This tool cuts 10 mm round holes in steel sheet in a hand press that can push with 59 kN; pulling it out again takes up to 12 kN. It fits a hardened carrier, 33 mm across, with a 16 mm bore 24 mm deep from its lower face, chamfered 0.5 mm; a 6 mm spring pin crosses the bore 12 mm above that face. A second 6 mm hole, for a reground tool's pin, crosses it at right angles to the first, 10.5 mm above the face. At the end of the stroke the die's face lies 28.4 mm below the carrier's, and the cutting edge should be 2.6 mm deeper. The sheet is stripped by a plate with an 11 mm hole, from 11 to 14 mm above the die, which then widens at 45° up to a height of 19 mm. Operators work to centre-punch marks and regrind the tool themselves. Annual need: 200.

The edge must stay sharp and bear 59,000 / 78.5 = 752 MPa, so I use O1 tool steel, turned, hardened to 58 to 60 HRC and ground.

The edge lies 28.4 + 2.6 = 31 mm below the carrier. A collar, 25 mm across and 3 mm thick, takes the push on the carrier's face: 59,000 / 264 = 223 MPa. The shank is 15.98 × 23 mm, 1 mm short of the bore's floor, so that the collar always seats first. A relief beside the collar clears the grinding wheel.

The cross hole is 6.2 mm. Its play leaves the push to the collar, and the pin takes only the stripping pull. Once 1.5 mm has been ground off the face, a hardened steel ring, 16 × 22 × 1.5 mm, on the collar brings the edge back to its depth. The push then bears on less of the carrier's face, 59,000 / 153 = 386 MPa, which would crush a ring of mild steel. The cross hole then lies 12 - 1.5 = 10.5 mm above the carrier's face, so the punch is given a quarter turn and pinned through the lower hole.

The 10 mm point runs straight for almost 19 mm, then swells through a 5 mm radius and a cone to the collar. The swelling fits inside the stripper's widened top. The face is flat but for a 1.2 mm centre point, which finds the mark.

CAD program (FreeCAD, mm):

```python
"""Punch 10. The origin lies on the axis, level with the cutting edge; Z points up, and the carrier's lower face is at z = 31."""

import math
import FreeCAD as App
import Part
from FreeCAD import Vector

SLIP = 0.02  # play of a located fit, off the shaft
UNDERCUT_W, UNDERCUT, ROOT_R = 4, 0.6, 1  # wheel relief at a ground shoulder: its width, its depth, and twice the radius of its corners
SHANK_D = 16
PUNCH_L, SHANK_L, PUNCH_POINT, PUNCH_BLEND, PUNCH_COLLAR_D, PUNCH_COLLAR_T = 54, 23, 21, 5, 25, 3
CENTRE_POINT, CENTRE_LAND, SHEAR = 1.2, 0.6, 1
PUNCH_PIN_D = 6
PUNCH_PIN_Z = 12
PUNCH_PIN_PLAY = 0.2
Y = Vector(0, 1, 0)
Z = Vector(0, 0, 1)


def half_section(*points):
    """The outline (r, z) of a piece that is turned about Z; a third number rounds that corner."""
    corners = [Vector(point[0], 0, point[1]) for point in points]
    edges = []
    last = corners[-1]
    for i, point in enumerate(points):
        corner = corners[i]
        if len(point) == 3:
            radius = point[2]
            back = (corners[i - 1] - corner).normalize()
            ahead = (corners[(i + 1) % len(corners)] - corner).normalize()
            half = back.getAngle(ahead) / 2
            start = corner + back * (radius / math.tan(half))
            middle = corner + (back + ahead).normalize() * (radius / math.sin(half) - radius)
            end = corner + ahead * (radius / math.tan(half))
            edges.append(Part.LineSegment(last, start).toShape())
            edges.append(Part.Arc(start, middle, end).toShape())
            last = end
        else:
            edges.append(Part.LineSegment(last, corner).toShape())
            last = corner
    return Part.Face(Part.Wire(edges))


def undercut(r, shoulder, way):
    """The relief (r, z) from a shoulder to the ground seat of radius r that lies that way."""
    return [(r - UNDERCUT, shoulder, ROOT_R / 2), (r - UNDERCUT, shoulder + way * (UNDERCUT_W - 1), ROOT_R / 2), (r, shoulder + way * UNDERCUT_W)]


def drill(shape, at, along, d, depth):
    return shape.cut(Part.makeCylinder(d / 2, depth, at, along))


COLLAR_TOP = PUNCH_L - SHANK_L


def punch_face(d):
    """The cutting face (r, z), from the centre point that finds the mark on the sheet; for a punch of 16 mm or more it would lie lower by SHEAR."""
    z = -SHEAR if d >= SHANK_D else 0
    return [(0, z - CENTRE_POINT), (CENTRE_LAND / 2, z - CENTRE_POINT), (CENTRE_LAND / 2 + CENTRE_POINT, z), (d / 2, z)]


def punch_blank(d):
    shank, collar = (SHANK_D - SLIP) / 2, PUNCH_COLLAR_D / 2
    point = [(d / 2, PUNCH_POINT, PUNCH_BLEND), (collar, COLLAR_TOP - PUNCH_COLLAR_T)]
    section = half_section(*punch_face(d), *point, (collar, COLLAR_TOP), *undercut(shank, COLLAR_TOP, 1),
                           (shank, PUNCH_L - 1), (shank - 1, PUNCH_L), (0, PUNCH_L))
    return section.revolve(Vector(0, 0, 0), Z, 360)


d = 10

tool = punch_blank(d)
tool = drill(tool, Vector(0, -SHANK_D / 2, COLLAR_TOP + PUNCH_PIN_Z), Y, PUNCH_PIN_D + PUNCH_PIN_PLAY, SHANK_D)

result = tool
Part.show(result)
```
